Please design the front air grille for a small tractor. It keeps twigs and fingers away from a battery and radiator, and must let cooling air through.

It stands on a flat steel tray. Two M6 threads in the tray lie 70 mm either side of the centre line; measure from the line through them and from the tray's top. The hood's front edge is 24 mm ahead of that line and the battery 21 mm behind it. Inside the hood the half width is 211 mm at the tray, 205 at 116 mm up, 192 at 246, 168 at 296 and 110 at 332; the hood closes at 345. The hood is fitted after the grille and must not rub on it. There is no load but brushing branches. Three a year.

One folded sheet does the whole job: an upright face and a foot. It is 2 mm S235, laser cut and bent once, so three a year need no tool.

The outline follows the hood 2 to 12 mm inside it at the sides: half widths of 199 mm up to 116 mm, then 190 and 164 mm at the heights given. The two top corners, 110 mm out, lie 326 mm up, which leaves about 6 mm above them; at 332 mm they would all but touch the hood and rub. Between them the top edge rises to 337 mm, 30 mm to each side of the centre line, and leaves 8 mm under the hood's middle. A flat edge at 326 mm would leave 19 mm there, enough for a finger. The face stands 21 mm ahead of the screws, behind the hood's edge. The foot runs 14 mm behind them and stops short of the battery. It is 240 mm wide; outside it, the face ends 8 mm above the tray.

Air passes through 48 slots of 92 × 8 mm in three columns, about 0.035 m² in all. The 8 mm height keeps out thicker twigs, and bars of 8 to 12 mm between the slots tie the sheet together. Behind a slot that high ISO 13857 asks for 20 mm, and the battery stands 40 mm behind the face. Slots 11 mm high would need 100 mm, as a finger reaches further through them. The 16 rows lie 16 mm from centre to centre. Two 6.6 mm holes take the screws.

CAD program (FreeCAD, mm):

```python
"""Grille. X points forward, Y left and Z up, from the tractor's origin: the line through the two threads lies at x = 2016, and the tray's top at z = 784."""

import FreeCAD as App
import Part
from FreeCAD import Vector

SIDES = (1, -1)
CLEARANCE = {3: 3.4, 4: 4.5, 5: 5.5, 6: 6.6, 8: 9, 10: 11, 12: 13.5, 14: 15.5, 16: 17.5}
RAIL_TOP = 780
TRAY = 4
TRAY_Z = RAIL_TOP + TRAY
GRILLE_X, GRILLE_OUTLINE, GRILLE_SCREWS = 2036, [(199, TRAY_Z - 10), (199, 900), (190, 1030), (164, 1080), (110, 1110), (30, 1121)], [(2016, -70), (2016, 70)]


def outline(points):
    """A polygon."""
    return Part.Face(Part.makePolygon(points + points[:1]))


def band(points, thickness, radius):
    """The section of a sheet with one square bend, along its middle line; radius is the inner one."""
    start, corner, end = points
    u = (start - corner).normalize()
    v = (end - corner).normalize()
    centre = corner + (u + v) * (radius + thickness / 2)
    diagonal = (u + v).normalize()
    flanks = []
    for r, way in ((radius, 0.5), (radius + thickness, -0.5)):
        a = start + v * (way * thickness)
        b = centre - v * r
        c = centre - u * r
        d = end + u * (way * thickness)
        flanks.append((a, b, centre - diagonal * r, c, d))
    (a1, b1, m1, c1, d1), (a2, b2, m2, c2, d2) = flanks
    curves = [
        Part.LineSegment(a1, b1),
        Part.Arc(b1, m1, c1),
        Part.LineSegment(c1, d1),
        Part.LineSegment(d1, d2),
        Part.LineSegment(d2, c2),
        Part.Arc(c2, m2, b2),
        Part.LineSegment(b2, a2),
        Part.LineSegment(a2, a1),
    ]
    return Part.Face(Part.Wire([curve.toShape() for curve in curves]))


def block(x, y, z):
    """A box between the limits x, y and z."""
    return Part.makeBox(x[1] - x[0], y[1] - y[0], z[1] - z[0], Vector(x[0], y[0], z[0]))


def slot(length, width, depth):
    """A slot along Y with round ends, centred on the origin."""
    r = width / 2
    h = length / 2 - r
    x = -depth / 2
    curves = [
        Part.LineSegment(Vector(x, -h, -r), Vector(x, h, -r)),
        Part.Arc(Vector(x, h, -r), Vector(x, h + r, 0), Vector(x, h, r)),
        Part.LineSegment(Vector(x, h, r), Vector(x, -h, r)),
        Part.Arc(Vector(x, -h, r), Vector(x, -h - r, 0), Vector(x, -h, -r)),
    ]
    return Part.Face(Part.Wire([curve.toShape() for curve in curves])).extrude(Vector(depth, 0, 0))


def make_grille():
    section = band([Vector(GRILLE_X, -210, 1200), Vector(GRILLE_X, -210, TRAY_Z + 1), Vector(GRILLE_X - 34, -210, TRAY_Z + 1)], 2, 2)
    sheet = section.extrude(Vector(0, 420, 0))
    points = GRILLE_OUTLINE + [(-y, z) for y, z in GRILLE_OUTLINE[::-1]]
    p = sheet.common(outline([Vector(1900, y, z) for y, z in points]).extrude(Vector(200, 0, 0)))

    p = p.cut([block((1900, 2100), sorted((s * 120, s * 300)), (700, TRAY_Z + 8)) for s in SIDES])

    opening = slot(92, 8, 6)  # no higher, or a finger reaches the battery
    p = p.cut([opening.translated(Vector(GRILLE_X, (i - 1) * 104, 945 + (k - 7.5) * 16)) for i in range(3) for k in range(16)])

    p = p.cut([Part.makeCylinder(CLEARANCE[6] / 2, 8, Vector(x, y, TRAY_Z - 4)) for x, y in GRILLE_SCREWS])
    return p.removeSplitter()


result = make_grille()
Part.show(result)
```
